Visitors at a reception will look closely at the robot's hands and may touch them. Design the left one; 100 are needed a year.

- It goes over a hard nylon core at the wrist and must come off again for cleaning, without tools.
- Core, measured from the wrist's centre toward the fingers: 24 mm wide throughout; 22 mm thick as far as 10 mm, then thinning to 10 mm at 26 mm, 8 mm at 38 mm and 6 mm at its end, 52 mm out. Both broad faces have a 0.8 mm catch at 38 mm.
- The wrist bends up to 45° each way, and the forearm's parts come close behind the joint.
- Size of a woman's hand: 150 to 180 mm from wrist centre to fingertip.
- The hand carries nothing. Its weight must ask less than 0.5 N m of the wrist.

Skin that is seen and touched is best cast in silicone, in a split mould with a core that draws out through the wrist. The mould reproduces the fingers' shape in one pour, and the rubber's stretch does the fastening.

The pocket follows the nylon core with 0.1 mm to spare, including its catches. The hand is pushed on until they snap in, and is peeled off the same way.

The palm is 74 mm wide and 20 mm thick. Four fingers, 14 to 16 mm thick at their roots, taper to the tips, and the longest ends 165 mm from the wrist's centre. They are solid, without bones, as nothing has to be held.

At the wrist the hand is 32 mm thick, which leaves about 5 mm of silicone over the middle of the core's broad faces and 2.5 mm at its corners. It stops 3 mm short of the wrist's centre, so it keeps out of the forearm's way.

The part in build123d (millimetres):

```python
"""Left hand. The wrist's centre is the origin; the fingers point to -z, the back of the hand faces +x and the thumb is at -y."""

import math
from bisect import bisect
from functools import cache
from itertools import accumulate
from build123d import *

PALM_CORE = [(11, 3), (11, -10), (5, -26), (4, -38), (4.8, -38.3), (3, -52)]
PALM_W = 24
HAND_ROWS = [(-94, 6, 5, 33, 3), (-88, 9, 8, 37, 3), (-65, 11, 9, 37, 3), (-40, 13, 12, 33, 2.6), (-18, 15, 15, 25, 2.4), (-3, 16, 16, 22, 2.2)]  # z, back, palm, half width, fullness
FINGERS = [(-26, -82, -29, -150, 7.6), (-8.5, -82, -9.5, -159, 7.8), (9, -82, 10, -152, 7.6), (26, -82, 29, -135, 7), (-20, -38, -53, -92, 9)]  # root y, z; tip y, z; radius


def between(rows, at):
    """The row at a place, on curves that pass through the given rows and never overshoot them."""
    k = min(max(bisect([r[0] for r in rows], at) - 1, 0), len(rows) - 2)
    h = rows[k + 1][0] - rows[k][0]
    t = min(max((at - rows[k][0]) / h, 0), 1)

    def rate(j, i):
        j = min(max(j, 0), len(rows) - 2)
        return (rows[j + 1][i] - rows[j][i]) / (rows[j + 1][0] - rows[j][0])

    def slope(j, i):
        p, q = rate(j - 1, i), rate(j, i)
        return 2 * p * q / (p + q) if p * q > 0 else 0

    return [(1 + 2 * t) * (1 - t) ** 2 * rows[k][i] + t * (1 - t) ** 2 * h * slope(k, i) + t * t * (3 - 2 * t) * rows[k + 1][i] + t * t * (t - 1) * h * slope(k + 1, i)
            for i in range(1, len(rows[0]))]


def stations(rows, step, low=None, high=None):
    """Places of a body's sections, evenly spaced along its surface: a loft through uneven ones bulges."""
    low, high = rows[0][0] if low is None else low, rows[-1][0] if high is None else high
    fine = [(at, *between(rows, at)) for at in (low + (high - low) * k / 300 for k in range(301))]
    run = [0, *accumulate(math.hypot(b[0] - a[0], 0.7 * max(abs(v - u) for u, v in zip(a[1:], b[1:]))) for a, b in zip(fine, fine[1:]))]
    count, places = round(run[-1] / step), [(s, row[0]) for s, row in zip(run, fine)]
    return [between(places, run[-1] * k / count)[0] for k in range(count + 1)]


def turns(count):
    """Degrees from the front, once round from the middle of the back."""
    return [360 * k / count - 180 for k in range(count)]


def oval(angle, x0, x1, y0, y1, n, mid):
    """The point of a superellipse that is widest at y = mid, so many degrees from its front."""
    s, c = math.sin(math.radians(angle)), math.cos(math.radians(angle))
    r = (abs(s) ** n + abs(c) ** n) ** (-1 / n)
    return (x0 + x1) / 2 + (x1 - x0) / 2 * r * s, mid - (mid - y0 if c > 0 else y1 - mid) * r * c


def lofted(rings, grow=0.0, past=0.0, closed=False, axis=Vector(0, 0, 1)):
    """A smooth solid through rings of points, grown along its normals. Its flat ends move out by past, or grow too if they are closed."""
    wires, last = [], len(rings) - 1
    for j, ring in enumerate(rings):
        points = []
        for i, p in enumerate(ring):
            normal = (ring[(i + 1) % len(ring)] - ring[i - 1]).cross(rings[min(j + 1, last)][i] - rings[max(j - 1, 0)][i]).normalized()
            across = normal - axis * normal.dot(axis)
            shift = normal * grow if closed else across * grow / max(across.length**2, 0.08)
            if j in (0, last):
                shift += axis * ((grow if closed else past) * (1 if j else -1) - shift.dot(axis))
            points.append(p + shift)
        wires.append(Wire([Edge.make_spline(points, periodic=True, parameters=list(range(len(points) + 1)))]))
    return Solid.make_loft(wires)


@cache
def hand_form():
    rings = []
    for z in stations(HAND_ROWS, 6):
        back, palm, half, n = between(HAND_ROWS, z)
        rings.append([Vector(x, -y, z) for y, x in (oval(a + 18, -half, half, -palm, back, n, 0) for a in turns(20))])
    with BuildPart() as hand:
        add(lofted(rings))
        for y0, z0, y1, z1, r in FINGERS:
            along = Vector(0, y1 - y0, z1 - z0)
            with BuildSketch(Plane((0, y0, z0), x_dir=along, z_dir=along.cross(Vector(1, 0.6, 0)))):
                with BuildLine():
                    RadiusArc((-r, 0), (0, r), r)
                    Line((0, r), (along.length, 0.8 * r))
                    RadiusArc((along.length, 0.8 * r), (along.length + 0.8 * r, 0), 0.8 * r)
                    Line((along.length + 0.8 * r, 0), (-r, 0))
                make_face()
            revolve(axis=Axis((0, y0, z0), along))
    return hand.part


@cache
def hand_pocket():
    back = [(PALM_CORE[0][0] + 0.1, 60)] + [(x + 0.1, z) for x, z in PALM_CORE[1:]]
    with BuildPart() as room:
        with BuildSketch(Plane.XZ):
            Polygon(*back[::-1], *[(-x, z) for x, z in back], align=None)
        extrude(amount=PALM_W / 2 + 0.1, both=True)
    return room.part


form, room = hand_form(), hand_pocket()
with BuildPart() as hand:
    add(form)
    add(room, mode=Mode.SUBTRACT)

result = hand.part
```
